A robot turns a catheter handle through a metal ring that is split in two halves and clamped round the handle's smooth plastic neck. Something has to line each half so that it grips without marking the neck.

What is given:
- neck 22 mm across;
- seat in the ring 24.5 mm across and 12 mm wide, half of it in each half, open at one end. The ring's maker can cut any recess into this seat that the lining asks for, out to a radius of 16 mm;
- 1.8 N m at most through the two linings together;
- after each procedure the lining comes out for washing, and goes through the steam autoclave with the ring;
- no glue, since it would trap dirt.

With two rings on each of two handles, 320 linings are needed a year.

Steam, washing and a soft grip together lead to platinum-cured silicone. The section is constant over the 12 mm width, so a simple mould presses the strip on end.

The strip is 1.5 mm thick. In its seat that leaves a 21.5 mm bore, so a 22 mm neck presses it in by 0.25 mm, a sixth of its thickness. Each end stops 0.5 mm short of the parting plane, to keep the squeezed rubber out of the joint. Alone, that would be too little: silicone changes its shape but hardly its volume, and the neck displaces about 0.25 x 33 = 8.3 mm² of the strip's section, while the two end gaps hold 2 x 0.5 x 1.25 = 1.25 mm². The other 7 mm² could only push toward the seat's open end or into the joint, and might hold the ring's halves apart. So the gripping face has six lengthways flutes, 1.5 mm wide and 1 mm deep; they make room for 9 mm² and leave over 70% of the face to grip. They lie 25° apart, so that all the rubber has a flute or an end gap close by.

Friction alone might let the strip creep round in its seat. Two 5 mm beads on its back, 30° either side of the middle, key it into matching grooves. They lie on a radius of 13.5 mm and just reach the 16 mm allowed. At 1.8 N m each of the four beads in a ring carries 1.8 / 4 / 0.0135 = 33 N. The grooves run lengthways, so the strip slides out of the open end for washing.

CAD program (build123d, mm):

```python
"""Grip strip. Its two beads key it in a ring gear's half and carry the torque, with no glue; it slides out for washing.
Drawn at its free thickness, a sixth of which the handle presses in."""

from math import acos, cos, radians, sin, tan
from build123d import *

GRIP_BORE = 24.5
GRIP_W = 12
GRIP_T = 1.5
GRIP_KEY_D, GRIP_KEY_R = 5, 13.5  # the strip's two beads
GRIP_KEYS = [(GRIP_KEY_R * cos(radians(a)), GRIP_KEY_R * sin(radians(a))) for a in (-30, 30)]
GRIP_FLUTE_W, GRIP_FLUTE_DEPTH = 1.5, 1  # flutes in the gripping face, with room for the rubber that the neck displaces
GRIP_FLUTES = [radians(a) for a in (-62.5, -37.5, -12.5, 12.5, 37.5, 62.5)]


def point(axis, at, u, v):
    """Sketch coordinates are (y, z) across X, (x, z) across Y and (x, y) across Z."""
    return Vector(*{"X": (at, u, v), "Y": (u, at, v), "Z": (u, v, at)}[axis])


def sketch(axis, at, corners):
    """A face through corners; a third number rounds that corner."""
    spots, legs = [point(axis, at, *c[:2]) for c in corners], []
    for k, corner in enumerate(corners):
        here, r = spots[k], corner[2] if len(corner) > 2 else 0
        if not r:
            legs.append((here, None, here))
            continue
        back, on = (spots[k - 1] - here).normalized(), (spots[(k + 1) % len(spots)] - here).normalized()
        half = acos(back.dot(on)) / 2
        legs.append((here + back * (r / tan(half)), here + (back + on).normalized() * (r / sin(half) - r), here + on * (r / tan(half))))
    edges = []
    for (start, middle, end), following in zip(legs, legs[1:] + legs[:1]):
        if middle is not None:
            edges.append(Edge.make_three_point_arc(start, middle, end))
        if (following[0] - end).length > 1e-5:
            edges.append(Edge.make_line(end, following[0]))
    return Face(Wire(edges))


def box(u0, u1, v0, v1, r=0):
    return [(u0, v0, r), (u1, v0, r), (u1, v1, r), (u0, v1, r)]


def pad(axis, start, end, corners, mode=Mode.ADD):
    extrude(sketch(axis, start, corners), end - start, dir=point(axis, 1, 0, 0), mode=mode)


def pocket(axis, start, end, corners):
    pad(axis, start, end, corners, Mode.SUBTRACT)


def boss(axis, start, end, d, centres=((0, 0),), mode=Mode.ADD):
    way = point(axis, 1, 0, 0)
    extrude([Face(Wire.make_circle(d / 2, Plane(point(axis, start, *c), z_dir=way))) for c in centres], end - start, dir=way, mode=mode)


def recess(axis, start, end, d, centres=((0, 0),)):
    boss(axis, start, end, d, centres, Mode.SUBTRACT)


with BuildPart() as part:
    boss("Z", 0, GRIP_W, GRIP_BORE)
    boss("Z", 0, GRIP_W, GRIP_KEY_D, GRIP_KEYS)
    recess("Z", 0, GRIP_W, GRIP_BORE - 2 * GRIP_T)
    floor, half = GRIP_BORE / 2 - GRIP_T + GRIP_FLUTE_DEPTH, GRIP_FLUTE_W / 2
    for a in GRIP_FLUTES:  # each is a box on the x axis, turned to its angle
        pocket("Z", 0, GRIP_W, [(u * cos(a) - v * sin(a), u * sin(a) + v * cos(a), r) for u, v, r in box(floor - 2, floor, -half, half, 0.2)])
    pocket("Z", 0, GRIP_W, box(-GRIP_BORE, 0.5, -GRIP_BORE, GRIP_BORE))

result = part.part
```
